The operator of a walk-behind robot steers by a tiller made of two upright 6 mm steel plates, whose inner faces are 50 mm apart. This part joins them to the top of the steering spindle. Take as datum the flat face that it rests on. The spindle's 24.98 mm seat runs from below that face to 58 mm above it, and an M20 thread continues to 92 mm. A washer and a lock nut, 27 mm high together, clamp the part down. A parallel key 8 x 7 x 40 with round ends sits 4 mm deep in the spindle, centred at 29 mm. The hands push with up to 250 N at 0.53 m from the axis, and the tiller must not work loose outdoors. One per machine, 150 a year.

Steering puts 250 x 0.53 = 132 N m through the joint. At the spindle's surface that is 10.6 kN on the key. About 3 mm of the key stands in the block over 32 mm of straight length, so the pressure is 110 MPa, which S355 bears.

The block is sawn from bar, 50 mm wide to fill the gap between the plates and 70 mm long to give them welding length. It is 62 mm high. That puts its top 4 mm above the end of the spindle's seat, so the nut clamps the block and does not run out of thread first; block, washer and nut end at 89 mm, within the 92 mm of spindle.

The 25 mm bore is reamed for a close fit. An 8 mm keyway, 3.3 mm deep, is broached through the full height, so the block can be lowered over the key.

CAD program (CadQuery, mm):

```python
"""Tiller block."""

import cadquery as cq

KEY_W = 8
KEYWAY = 3.3
TILLER_BLOCK = (50, 70, 62)
TILLER_BORE = 25
ON_BASE = (True, True, False)


result = (
    cq.Workplane("XY")
    .box(*TILLER_BLOCK, centered=ON_BASE)
    .cut(cq.Workplane("XY").circle(TILLER_BORE / 2).extrude(TILLER_BLOCK[2]))
    .cut(
        cq.Workplane("XY")
        .box(2 * KEYWAY, KEY_W, TILLER_BLOCK[2], centered=ON_BASE)
        .translate((TILLER_BORE / 2, 0, 0))
    )
)
```
